This is the short raised wing between the drone's fuselage and its right rotor pod. A tube inside carries the lift; the wing gives it a streamlined cover, carries the motor leads and stiffens the pod against twist. One rotor at full thrust with the other stopped twists it by 3 N m.

Datum: craft's middle at floor level, x aft, y right, z up, mm.

- Spar: 16 mm tube at x=0, rising outward at 43 degrees in line with y=155, z=374. From y=144 outward it bends below that line, at 64 mm radius, to run level at z=381.
- Fuselage at x=0: superellipse of exponent 3, 222 wide, z 66 to 291.
- Pod: 35 thick, centred on z=380. Its straight inner side is a bevelled edge at y=155, reaching full thickness near y=166.
- Two motor leads, 4.5 thick, run beside the spar at x=-28 and x=28.

The wing is bonded to spar and pod. It flies at 10 m/s in light rain. We build 50 a year.

With the tube taking the bending, this can be a light shell. I print it in PA12 powder, standing on its leading edge, because 50 a year won't pay for a mould.

The spar sets the thickness. Its sleeve is 18 mm outside, and with two 1 mm skins that needs 20 mm square to the wing. At 43 degrees that is 27 mm upright at the spar, so the section is 29 mm thick at its fullest. The chord is 212 mm.

The sleeve has a 16.2 mm bore and a 10 mm wide web tying it to both skins, so twist passes along its whole length. Two 1.2 mm ribs hold the skins apart. They have 9 mm holes for the leads, and 7 mm holes that let powder out of the bay between them.

The root is cut to the fuselage and the outer end to the pod's bevel, where the upper skin ends bluntly instead of in a feather edge. A 12 mm notch underneath clears the spar's bend.

CAD program (CadQuery, mm):

```python
"""Right wing."""

import math
import cadquery as cq

POD_Y, POD_Z = 286, 380  # pod rotors
POD_X = 137
ENDS = (-1, 1)
WALL, PLAY = 1.2, 0.2  # sintered skins, and the gap between sintered pieces
HULL_ROWS = [(-370, 35, 119, 178, 3), (-321, 55, 101, 204, 3), (-250, 78, 80, 239, 3), (-150, 100, 66, 273, 3), (0, 111, 66, 291, 3),
             (120, 103, 73, 284, 3), (220, 82, 91, 255, 3.3), (300, 56, 111, 218, 4), (364, 37, 129, 180, 5.5)]
DIHEDRAL, WING_AT = 43, (155, 374)  # the wing's middle plane passes this y, z
WING_FRONT, WING_CHORD, WING_T = -97, 212, 29
WING_FOIL = [(0, 0), (0.02, 0.36), (0.08, 0.7), (0.2, 0.95), (0.35, 1), (0.55, 0.88), (0.78, 0.5), (1, 0.05)]  # part of the chord, of the half thickness
FOIL_WALL, WING_RIBS = 1, (92, 140)
TUBE_D = 16
SPAR_Z = 381
POD_R = 132
POD_FLAT = 120
POD_H = 35
POD_WIRE_X = 28


def polar(r, angle):
    return r * math.cos(math.radians(angle)), r * math.sin(math.radians(angle))


def slab(x=(-700, 700), y=(-700, 700), z=(-700, 700)):
    """A box between the given limits."""
    return cq.Workplane("XY").box(x[1] - x[0], y[1] - y[0], z[1] - z[0], centered=False).translate((x[0], y[0], z[0]))


def hull_row(x):
    """Half width, belly, back and fullness at x, on smooth curves through the rows."""
    rows = HULL_ROWS
    k = max(0, min(len(rows) - 2, sum(row[0] <= x for row in rows) - 1))

    def slope(at, i):
        m = max(1, min(len(rows) - 2, at))
        a, b, c = rows[m - 1:m + 2]
        first, second = (b[i] - a[i]) / (b[0] - a[0]), (c[i] - b[i]) / (c[0] - b[0])
        return first + (second - first) * (2 * rows[at][0] - a[0] - b[0]) / (c[0] - a[0])

    h = rows[k + 1][0] - rows[k][0]
    t = (x - rows[k][0]) / h
    return [(1 + 2 * t) * (1 - t) ** 2 * rows[k][i] + t * (1 - t) ** 2 * h * slope(k, i) + t * t * (3 - 2 * t) * rows[k + 1][i] + t * t * (t - 1) * h * slope(k + 1, i) for i in range(1, 5)]


def oval(x, half, middle, rise, n):
    count, points = 32, []
    for k in range(count):
        y, z = polar(1, 360 * k / count - 90)
        size = (abs(y) ** n + abs(z) ** n) ** (-1 / n)
        points.append(cq.Vector(x, half * y * size, middle + rise * z * size))
    return cq.Wire.assembleEdges([cq.Edge.makeSpline(points, periodic=True, parameters=list(range(count + 1)))])


def hull_section(x):
    half, low, high, n = hull_row(x)
    return oval(x, half, (low + high) / 2, (high - low) / 2, n)


def hull_body(start, stop):
    count = max(2, round(abs(stop - start) / 32))
    return cq.Solid.makeLoft([hull_section(start + (stop - start) * k / count) for k in range(count + 1)])


def wing_plane(y):
    """On the wing's middle plane, with z out along the span."""
    way = polar(1, DIHEDRAL)
    return cq.Plane((0, y, WING_AT[1] + (y - WING_AT[0]) * math.tan(math.radians(DIHEDRAL))), (1, 0, 0), (0, way[0], way[1]))


def foil(shape, y, front, chord, thickness, z, wall=0):
    """An upright aerofoil section; with a wall, the room inside it."""
    half, length = thickness / 2 - wall, chord - 11 * wall
    upper = [cq.Vector(front + 2.5 * wall + length * u, y, z + half * v) for u, v in shape]
    lower = [cq.Vector(p.x, y, 2 * z - p.z) for p in upper]
    steps = [0]
    points = upper[:0:-1] + lower
    for (a, b), (c, d) in zip(shape[:0:-1] + shape[:-1], shape[-2::-1] + shape[1:]):
        steps.append(steps[-1] + math.hypot(a - c, (b - d) / 10))
    return cq.Wire.assembleEdges([cq.Edge.makeSpline(points, parameters=steps), cq.Edge.makeLine(lower[-1], upper[-1])])


def wing_body(start, stop, wall=0):
    return cq.Solid.makeLoft([foil(WING_FOIL, y, WING_FRONT, WING_CHORD, WING_T, wing_plane(y).origin.z, wall) for y in (start, stop)], True)


def pod_flank():
    """The straight inner side of the right pod."""
    top = POD_H / 2
    return (
        cq.Workplane(cq.Plane((POD_X, POD_Y, POD_Z), (0, -1, 0), (-1, 0, 0)))
        .polyline([(0, -top), (POD_FLAT, -top), (POD_R, 0), (POD_FLAT, top), (0, top)])
        .close()
        .extrude(2 * POD_X)
        .edges("|X and (not >Y)")
        .fillet(5)
    )


root = wing_plane(30)
ribs = (
    cq.Workplane("XY")
    .pushPoints([(0, y + WALL / 2) for y in WING_RIBS])
    .box(1400, WALL, 1400)
    .cut(cq.Workplane(root).pushPoints([(-62, 0), (60, 0)]).circle(3.5).extrude(200))
    .cut(cq.Workplane(root).pushPoints([(end * POD_WIRE_X, 0) for end in ENDS]).circle(4.5).extrude(200))
    # sleeve for the spar, tied to both skins
    .union(cq.Workplane(root).circle(TUBE_D / 2 + 1).extrude(170))
    .union(cq.Workplane(root).rect(10, WING_T).extrude(170))
    .cut(slab(y=(WING_RIBS[-1] + WALL, 700)))
)

bevel = (
    cq.Workplane(cq.Plane((0, POD_Y - POD_R, POD_Z), (1, 0, 0), (0, -POD_H / 2, POD_R - POD_FLAT)))
    .workplane(offset=FOIL_WALL)
    .plane
)
# the upper skin ends bluntly on the pod's bevel
blunt = cq.Workplane(bevel, obj=wing_body(20, 180)).section().faces().val()
feather = (
    cq.Workplane(bevel)
    .moveTo(0, 15)
    .rect(2 * WING_CHORD, 30)
    .extrude(-8)
    .cut(cq.Workplane(obj=cq.Solid.extrudeLinear(blunt, bevel.zDir * -9)))
)

wing = (
    cq.Workplane(obj=wing_body(20, 168))
    .cut(feather)
    .cut(pod_flank())
    .cut(cq.Workplane(obj=wing_body(18, 170, 1.4 * FOIL_WALL)).cut(ribs))
    .cut(slab(z=(POD_Z + POD_H / 2 - 0.8, 500)))
    .cut(cq.Workplane(obj=hull_body(-128, 128)))
    .cut(slab((-6, 6), (149, 170), (0, SPAR_Z - TUBE_D / 2)))  # notch for the spar's bend
    .cut(cq.Workplane(wing_plane(20)).circle((TUBE_D + PLAY) / 2).extrude(220))
)

result = wing
```
